Heights are from the underside of a robot's base; angles are about its upright axis, from the front, anticlockwise seen from above.

- Job: guide a rolling U-shaped cable loop round a fixed drive while the arm turns ±170°.
- Cable band: 30 mm high, 9.4 thick, at radius 89. Its lower run is centred at 56 high, its upper run at 126.
- The bend, radius 35, rolls between 308° and 140° through 0°. The lower run enters at 148°. The upper run leaves upward at 270° with the arm at zero, and this point turns with the arm.
- A steel strip, 22 wide, hangs from the arm into the channel, down to 142 high, between radii 88 and 91. The upper run is tied under its end, at 205° with the arm at zero.
- Inside: fixed drive, 158 mm across, above 172.
- Outside: base bore of 198.5 from 172 to 182, then a ledge, its edge chamfered by 0.5, and a bore of 210. A seal at 186 holds down whatever lies on the ledge.
- A 4 mm dowel stands 3.5 out of the ledge at radius 102.5, 90°.
- Keep clear below 95 high between 145° and 280°, for incoming cables.
- Dry, some grease; 2,000 a year.

The cables rub at every turn, so I want a slippery, smooth channel without joints. Moulded acetal gives that in one piece.

The channel's floor is at 40.5, just under the lower run. From 136° to 290°, where at most the first few degrees of the bend come, the floor rises to a shelf at 110.5 that carries the upper run and leaves the space below free. A 30° ramp, 15 mm long, leads the cables onto it. The end at 136° is open for the lower run.

Everything draws along the axis. The walls are 2.5 mm thick with 0.6° of draft, so the channel narrows from 14 mm near the top to 11 at the floor, still more than the band's 9.4. The shelf's ends lean 3° to shut off cleanly in the mould.

A 4 mm flange fills the space between ledge and seal, so no screws are needed. A notch on the dowel stops rotation. The outside is 197 mm, which leaves 1.5 in the bore for moulding scatter. Inside corners are rounded by 1.25 mm.

The model, in CadQuery:

```python
"""Cable guard."""

import math
import cadquery as cq

DRAFT = 1.5
LINER_DRAFT = math.tan(math.radians(0.6))
DOWEL = (4, 12)
Z = cq.Vector(0, 0, 1)
LIP_SEAL, LIP_SEAL_Z = (190, 210, 10), 186
GUARD_D, GUARD_WALL, GUARD_FLANGE, GUARD_FLOOR_Z, GUARD_PIN = (159, 197), 2.5, 4, 40.5, (0, 102.5)
GUARD_PLAY = 1.5  # in the base's bores, for the scatter of a moulding of this size
GUARD_ROUND = GUARD_WALL / 2  # in its inside corners; outside they have one wall more
SHELF_Z, SHELF_ANGLES, SHELF_RAMP, SHUT_OFF = 110.5, (136, 290), (15, 30), 3  # the ramp: length, degrees; the lean of the ends, in degrees


def heading(angle):
    """The level direction at an angle from the x axis."""
    return cq.Vector(math.cos(math.radians(angle)), math.sin(math.radians(angle)), 0)


def spun(profile):
    """A profile of (radius, height) turned about the z axis."""
    return cq.Workplane("XZ").polyline(profile).close().revolve(360, (0, 0), (0, 1))


def machined(way, level):
    """All that lies beyond a plane that faces the given way, at the given level."""
    return cq.Workplane(cq.Plane(origin=way * level, normal=way)).rect(1400, 1400).extrude(700)


def wedge(angles, z, wall=0):
    """All that lies between two angles and under the height z, with ends that lean in; with a wall, its top and its second end lie so much further out."""
    lean = math.radians(SHUT_OFF)
    first, second = (heading(angle) * math.cos(lean) - Z * math.sin(lean) for angle in (angles[0] + 90, angles[1] - 90))
    return (
        machined(first, first.z * z)
        .intersect(machined(second, second.z * z - wall))
        .intersect(machined(Z * -1, -(z + wall)))
    )


GUARD_SEAT = LIP_SEAL_Z - GUARD_FLANGE


def round_guard(body, mouth, across, along):
    """Rounds the shelf's edges at the ramp and at the end wall, and then every corner of the floors; the open end, which faces the given way, keeps its edges."""
    def floors(body):
        low = [face for face in body.faces("%PLANE").vals() if face.Center().z < GUARD_SEAT - 1]
        end = max(low, key=lambda face: face.normalAt().dot(mouth))
        return [edge for face in low for edge in face.Edges()], end.Edges()

    def among(edge, edges):
        return any(edge.isSame(other) for other in edges)

    edges, end = floors(body)
    body = body.edges("%LINE").filter(
        lambda edge: edge.Center().z > SHELF_Z - GUARD_WALL - 1 and among(edge, edges)
    ).fillet(across)

    corners, mouth_edges = floors(body)
    return body.edges().filter(
        lambda edge: among(edge, corners)
        and not among(edge, mouth_edges)
        and (edge.geomType() != "LINE" or edge.Center().z < GUARD_FLOOR_Z + 1)
    ).fillet(along)


# The cable guard's outside, and the channel in it
(a, b), wall, top, rim = (d / 2 for d in GUARD_D), GUARD_WALL, LIP_SEAL_Z, (LIP_SEAL[1] - GUARD_PLAY) / 2
floor, lean = GUARD_FLOOR_Z, (top - GUARD_FLOOR_Z) * LINER_DRAFT
outside = [(a, top), (a + lean, floor - wall), (b - lean, floor - wall), (b, GUARD_SEAT), (rim - 0.1, GUARD_SEAT), (rim, top)]
channel = [(a + 1, top), (a + wall, top - 3), (a + wall + lean, floor), (b - wall - lean, floor), (b - wall, top - wall), (b, top)]

start, slope = heading(SHELF_ANGLES[0] + 90), math.radians(SHELF_RAMP[1])
ramp = Z * math.cos(slope) - start * math.sin(slope)
level = ramp.dot(start * SHELF_RAMP[0] + Z * SHELF_Z)
under, over = (
    wedge(SHELF_ANGLES, SHELF_Z - wall, more).cut(machined(ramp, level - wall + more))
    for more in (0, wall)
)

# A notch in its flange sits on a dowel
notch_width, notch_length = DOWEL[0] + 0.4, 22
notch = (
    cq.Workplane("XY", origin=(GUARD_PIN[0], GUARD_PIN[1] + notch_length / 2, GUARD_SEAT))
    .slot2D(notch_length + notch_width, notch_width, 90)
    .extrude(GUARD_FLANGE, taper=DRAFT)
)

body = (
    spun(outside)
    .edges("%CIRCLE")
    .filter(lambda edge: abs(edge.Center().z - GUARD_SEAT) < 0.01 and edge.radius() < b + 0.01)
    .fillet(GUARD_ROUND)
    .cut(under)
    .cut(notch)
)
body = round_guard(body, start, GUARD_ROUND, GUARD_ROUND + wall)
hollow = round_guard(spun(channel).cut(over), start, GUARD_ROUND + wall, GUARD_ROUND)

result = body.cut(hollow)
```
